A thin quartz crystal in a vacuum sensor head must be held on its ledge and connected from behind by one spring. Datum: underside of the insulator above the crystal.

- The spring is clamped to the datum on a 2 mm stud, by a 5 mm washer and an M2 nut; washer and nut reach 2.1 mm below the spring, the stud's end 2.45 mm.
- Crystal: 13.97 mm, centred under the stud, its back 3.12 mm below the datum, in a 14.2 mm pocket. Its ledge supports it only outside 11 mm diameter.
- Press gently and evenly, without bending the crystal.
- Low contact resistance on a gold electrode.
- 130 °C bake, no lubricant.
- Quantity: 1,800 a year.

A crystal only 0.28 mm thick should be squeezed straight onto its ledge, so the spring has to touch outside 11 mm diameter. Three leaves do this evenly and cannot rock.

I cut the spring from 0.05 mm hard-rolled 301 foil by laser, form it, and gild it to match the electrode. The rolled temper gives the spring force without heat treatment.

The eye is 4.8 mm with a 2.2 mm hole. Each leaf is 2 mm wide and runs flat to about 2.5 mm from the centre, the washer's edge. It then drops at 60 degrees and ends in a 0.7 mm foot, parallel to the eye. This is the free shape. Feet level with the crystal's back would only touch it, without force, so they stand 0.7 mm lower. The leaves press once the insulator, with the spring already clamped to it, is in place over the crystal. That bends them up and spreads the feet by about 0.8 mm, which is why the leaves are formed so steep. Fitted, each foot touches with its rounded heel at about 6 mm radius, and its raised toe reaches about 6.5 mm. That lies over the ledge and inside the crystal's edge. At about 0.22 N/mm, each leaf then presses with 0.16 N, 0.5 N in all. With a lever of 3.5 mm from the washer's edge, that stresses the foil to about 660 MPa, under the 965 MPa yield of full-hard 301.

The part in CadQuery (millimetres):

```python
"""Crystal spring, as formed, free. The eye's underside is on z = 0, so the brief's datum is at z = 0.05."""

from math import cos, radians, sin
import cadquery as cq

GEAR_T = 6
CRYSTAL_T = 0.28
LEDGE_T = 0.6
INSULATOR_T = 2
STUD_HOLE = 2.2
FOIL_T = 0.05
LEAF_BEND_R = 0.6
CRYSTAL_DROP = GEAR_T - INSULATOR_T - FOIL_T - LEDGE_T - CRYSTAL_T
CRYSTAL_PRESS = 0.7  # the free feet stand this much below the crystal's back
CRYSTAL_LEGS = [(2.9, 0), ((CRYSTAL_DROP + CRYSTAL_PRESS) / sin(radians(60)), -60), (0.7, 0)]  # steep, as pressing spreads the feet
CRYSTAL_EYE_D, CRYSTAL_LEAVES, CRYSTAL_LEAF_W = 4.8, 3, 2


def corners(legs, z=0):
    points = [(0, z)]
    for length, slope in legs:
        x, z = points[-1]
        points.append((x + length * cos(radians(slope)), z + length * sin(radians(slope))))
    return points


def leaf(legs, width, t):
    """A bent strip that starts along +x, its underside on z = 0."""
    points = [cq.Vector(x, 0, z) for x, z in corners(legs, t / 2)]
    path = cq.Wire.makePolygon(points).fillet(LEAF_BEND_R + t / 2)
    return cq.Workplane("YZ").center(0, t / 2).rect(width, t).sweep(path)


eye_d = CRYSTAL_EYE_D
bore = STUD_HOLE
t = FOIL_T
legs = CRYSTAL_LEGS
width = CRYSTAL_LEAF_W
count = CRYSTAL_LEAVES

blade = leaf(legs, width, t)
spring = cq.Workplane("XY").circle(eye_d / 2).extrude(t)
for i in range(count):
    spring = spring.union(blade.rotate((0, 0, 0), (0, 0, 1), i * 360 / count))
spring = spring.cut(cq.Workplane("XY").circle(bore / 2).extrude(t))

result = spring
```
